At the robot's hip, two U-shaped brackets are bolted back to back, one turned across the other. Pupils' fingers should be kept away from them at the front. Both hips take the same piece.

Origin: the hip's roll axis, which runs fore and aft, at mid-depth.
- Upper bracket: its front face is 17.55 mm forward, with a 5 mm hole on the axis. Screw heads 4 mm across and 1.6 mm high stand on a 14 mm circle.
- Lower bracket: its outer faces are 17.55 mm to each side, and its pitch axis is 37 mm down. The same screw heads stand on these faces, on a 14 mm circle round the pitch axis.
- The pelvis stays still inside the upper bracket, while the hip rolls 10° in and 60° out. Below the axis it keeps within 16 mm of it, but toward the robot's middle its underside slopes up at 46° and is 22 mm away at the axis's level; above, it runs on upward.
- The thigh, 34.8 mm wide, swings 90° forward and 30° back about the pitch axis.
- A rear cover meets this one at mid-depth. Its screws come from behind, 14.6 mm to each side and 15.2 mm down.
- It carries no leg load, only knocks.
- 10,000 a year.

This is a guard that turns with the brackets, so it locates on them. A 4.7 mm peg enters the upper bracket's centre hole, and two 3 mm rests touch its face 10.5 mm below the axis. On each side a small rib comes within 0.1 mm of the lower bracket and steadies the skirt.

White ABS is enough for knocks, with 2 mm walls. Everything points fore and aft, so the mould needs no slides.

Two cut-outs follow from the motions. Down to 12.5 mm below the axis, only the peg's tip lies behind the upper bracket's front face, which leaves the pelvis free. Lower down, the front opens to 36 mm wide, so the thigh swings out with 0.6 mm a side.

A plain front edge, 18.3 mm below the axis, would leave a gap of about 11 mm above the thigh, through which a finger reaches the brackets. So a shelf 1.2 mm thick follows the cut-out's upper edges, and a short lip hangs it on the front wall. It runs back 0.3 mm under the upper bracket and ends 8.5 mm ahead of mid-depth, just short of the lower bracket's web. It narrows the way to the brackets to about 6 mm, even with the thigh 30° back. That is too little for a pupil's finger, and the shelf still clears the thigh by about 1 mm at 90°. It thins toward the rear, so the mould still needs no slides.

The shelf does not stop the thigh from crushing a finger against the cover. At the shelf's front edge a gap of 10 mm or more stays open until the thigh has swung 60° forward, then closes to about 1 mm at 90°. Past 60° the robot's controller must therefore stop and reverse the swing as soon as the thigh meets resistance. This is still to be tried, and until it works the risk stays.

The rear cover's screws enter two 4.4 mm bosses that run from mid-depth to the front wall. Their near sides are 18.9 mm from the axis, outside the pelvis; with the hip rolled 10° in, they clear its sloping underside by 2.8 mm. No screw shows from the front. The shape is symmetric, so one mould serves both hips.

The part in build123d (millimetres):

```python
"""Front hip cover."""

import math
from functools import cache
from build123d import *

WALL = 2
DRAFT = 2.5  # degrees, on walls and where the mould's halves shut on each other
PIN_DRAFT = 0.6  # degrees, on bosses, wells and ribs
RIB = 1
BOSS_D, PILOT_D = 4.4, 1.6  # for 2 mm thread-forming screws
LEAD_IN = 0.3
OVER_DISCS = 32
DISC_FACE = OVER_DISCS / 2
SHEET = 1.5
YOKE_INSIDE = 32.1
YOKE_CENTRE_D = 5
YOKE_REACH = 18.5
YOKE_TAPS = [(5, 10.5), (-5, 10.5)]  # across the leg, and from the axis toward the web
YOKE_FACE = YOKE_INSIDE / 2 + SHEET
PEG_D, PEG_CORE, REST_D = YOKE_CENTRE_D - 0.3, 2.3, 3  # the yokes are the two brackets: the peg enters the upper one's centre hole, and the rests touch its front face
HIP_DROP = 2 * YOKE_REACH
HIP_RIM = [(3, 14.3), (9.8, 10.3), (22, -23.3), (22.4, -46.7)]
HIP_CORNERS = [(2.7, -20.5, 13.3), (9, -20.5, 9.5), (13.4, -19.8, -7.6), (2.4, -22, 12), (7.6, -22, 8.6), (9.8, -23, -7.8), (10.5, -19, -18.5),
               (21.3, -13, -23.5), (21.7, -12.5, -41.5), (22, -7, -46.3)]
HIP_WINDOW, HIP_FORK = [(11, -18.3), (18, -23.5), (18, -50)], -12.5
HIP_SHELF, HIP_SHELF_END = [(12.2, -18.8), (16.5, -22), (16.5, -23.5), (11.8, -20)], -8.5  # keeps fingers from the yokes: 0.3 under the upper one, 0.5 ahead of the lower one's web
HIP_LIP, HIP_LIP_END = (0, -18.75, 24, 1.5), -16  # hangs the shelf on the front wall, ahead of the upper yoke's bend
HIP_SCREWS = [(14.6, -15.2), (-14.6, -15.2)]
HIP_MEET = 0


def both(half):
    """A symmetric outline, or set of corners, from its +X half."""
    return [*half, *((-x, *rest) for x, *rest in reversed(half))]


def box(u, v, width, height):
    return [(u + a * width / 2, v + b * height / 2) for a, b in ((-1, -1), (1, -1), (1, 1), (-1, 1))]


def spot(axis, u, v, height):
    return Vector({"x": (height, u, v), "y": (u, height, v), "z": (u, v, height)}[axis])


def sides(points):
    return list(zip(points, [*points[1:], points[0]]))


def lean(height, angle=DRAFT):
    return abs(height) * math.tan(math.radians(angle))


def inset(outline, by):
    """The outline with its sides moved inward, all alike or each by its own amount."""
    turn = math.copysign(1, sum(a[0] * b[1] - a[1] * b[0] for a, b in sides(outline)))
    lines = []
    for (a, b), step in zip(sides(outline), by if isinstance(by, list) else [by] * len(outline)):
        nu, nv = turn * (a[1] - b[1]) / math.dist(a, b), turn * (b[0] - a[0]) / math.dist(a, b)
        lines.append((nu, nv, nu * a[0] + nv * a[1] + step))
    return [((c * e - f * b) / (a * e - d * b), (a * f - d * c) / (a * e - d * b)) for (a, b, c), (d, e, f) in zip([lines[-1], *lines], lines)]


def ring(outline, axis, height, by=0):
    return [spot(axis, u, v, height) for u, v in inset(outline, by)]


def closed(polygons):
    return Solid(Shell([Face(Wire.make_polygon(corners)) for corners in polygons]))


def tower(outline, axis, levels):
    """A flat-sided body through one outline at several levels (height, inset)."""
    rings = [ring(outline, axis, *level) for level in levels]
    return closed([rings[0], rings[-1], *([a, b, d, c] for low, high in zip(rings, rings[1:]) for (a, b), (c, d) in zip(sides(low), sides(high)))])


def prism(outline, axis, start, end, draft=DRAFT, true_at=None):
    """A drafted extrusion that narrows from start to end."""
    lead = 0 if true_at is None else lean(true_at - start, draft)
    return tower(outline, axis, [(start, -lead), (end, lean(end - start, draft) - lead)])


def facets(corners, wall=0, mouth=None):
    """The convex body over these corners. With wall: the room in it, which runs out through the face that looks toward mouth."""
    hull = ConvexPolyhedron(corners, mode=Mode.PRIVATE).solid()
    if not wall and not mouth:
        return hull
    planes = [(face.normal_at(), face.center()) for face in hull.faces()]
    planes = [(n, at + n * (1 if mouth and n.dot(Vector(mouth).normalized()) > 0.999 else -wall)) for n, at in planes]
    polygons = []
    for n, at in planes:
        polygon = [Plane(at, z_dir=n).from_local_coords(corner) for corner in box(0, 0, 400, 400)]
        for m, on in planes:
            gaps = [(p - on).dot(m) for p in polygon]
            if polygon and max(gaps) > 1e-7:
                kept = []
                for (p, q), (a, b) in zip(sides(polygon), sides(gaps)):
                    kept += [p] * (a <= 0) + ([p + (q - p) * (a / (a - b))] if a * b < 0 else [])
                polygon = kept
        polygon = [p for p, q in sides(polygon) if (p - q).length > 1e-5] if polygon else []
        polygons += [polygon] * (len(polygon) > 2)
    return closed(polygons)


def pin(axis, at, start, end, d, draft=0):
    """A round pin of diameter d at start, which widens toward end by the draft."""
    foot, tip = spot(axis, *at, start), spot(axis, *at, end)
    plane, length = Plane(foot, z_dir=tip - foot), abs(end - start)
    return Solid.make_cone(d / 2, d / 2 + lean(length, draft), length, plane) if draft else Solid.make_cylinder(d / 2, length, plane)


def lead_in(axis, at, mouth, inward, d, size=LEAD_IN):
    """The chamfer at the mouth of a hole of diameter d."""
    return pin(axis, at, mouth + math.copysign(size + 0.2, inward), mouth, d - 0.4, 45)


def pilot(axis, at, mouth, floor, d=PILOT_D):
    return pin(axis, at, floor, mouth, d - 2 * lean(floor - mouth, PIN_DRAFT), PIN_DRAFT) + lead_in(axis, at, mouth, floor - mouth, d)


def cut(*solids):
    add(list(solids), mode=Mode.SUBTRACT)


def grow(within, *solids):
    """Adds bosses or ribs, as far as they lie within the given body."""
    add([piece for solid in solids for piece in (solid & within).solids()])


def bosses(skin, spots, tip, end, axis="y", left=WALL, pilot_d=PILOT_D):
    """Screw bosses from their tips to the wall, cored to just under the skin."""
    for at in spots:
        reach = sorted((hit.dot(spot(axis, 0, 0, 1)) for hit, _ in skin.find_intersection_points(Axis(spot(axis, *at, tip), spot(axis, 0, 0, end - tip)))), key=lambda h: abs(h - end))[0]
        stem = pin(axis, at, tip, end, BOSS_D, PIN_DRAFT)
        add((stem & skin).solids())
        cut(pilot(axis, at, tip, reach - math.copysign(left, end - tip), pilot_d))


def peg(skin, at, way, clamp_seat=None):
    """Enters the centre hole of the upper yoke's leg and places the cover. A clamp_seat, not used here, would core it from outside for a screw."""
    tip = way * (DISC_FACE + 0.5)
    grow(skin, pin("y", at, tip, way * 30, PEG_D, PIN_DRAFT))
    cut(pilot("y", at, clamp_seat, tip + 1.2) if clamp_seat else pin("y", at, way * 20.8, tip, PEG_CORE, PIN_DRAFT))


HIP_TAPS = [(across, -along) for across, along in YOKE_TAPS]
HIP_PADS = (-YOKE_TAPS[0][0], YOKE_TAPS[0][1] - HIP_DROP)  # they bear on the lower yoke's legs


def hip_body(wall=0):
    return facets([*ring(both(HIP_RIM), "y", 0), *both(HIP_CORNERS)], wall, wall and (0, 1, 0))


hip_skin = cache(hip_body)


@cache
def hip_shell():
    """Half of the cover of the two crossed yokes."""
    y, z = HIP_PADS
    with BuildPart() as part:
        add(hip_skin())
        cut(hip_body(WALL), prism(box(0, HIP_FORK + 20, 60, 40), "y", 1, -YOKE_FACE - 0.3, 1, true_at=-YOKE_FACE))
        cut(prism(both(HIP_WINDOW), "y", 1, -30, PIN_DRAFT, true_at=-13))
        grow(hip_skin(), *(prism(box(side * (YOKE_FACE + 1.7), z, 3.2, 2 * RIB), "y", -16, -0.5, PIN_DRAFT, true_at=y - 3) for side in (1, -1)))
    return part.part


with BuildPart() as part:
    add(hip_shell())
    grow(hip_skin(), prism(both(HIP_SHELF), "y", -30, HIP_SHELF_END, PIN_DRAFT, true_at=-13),
         prism(box(*HIP_LIP), "y", -30, HIP_LIP_END, PIN_DRAFT, true_at=HIP_LIP_END))
    bosses(hip_skin(), HIP_SCREWS, HIP_MEET, -30, left=3)
    grow(hip_skin(), *(pin("y", at, -YOKE_FACE, -30, REST_D, PIN_DRAFT) for at in HIP_TAPS))
    peg(hip_skin(), (0, 0), -1)

result = part.part
```
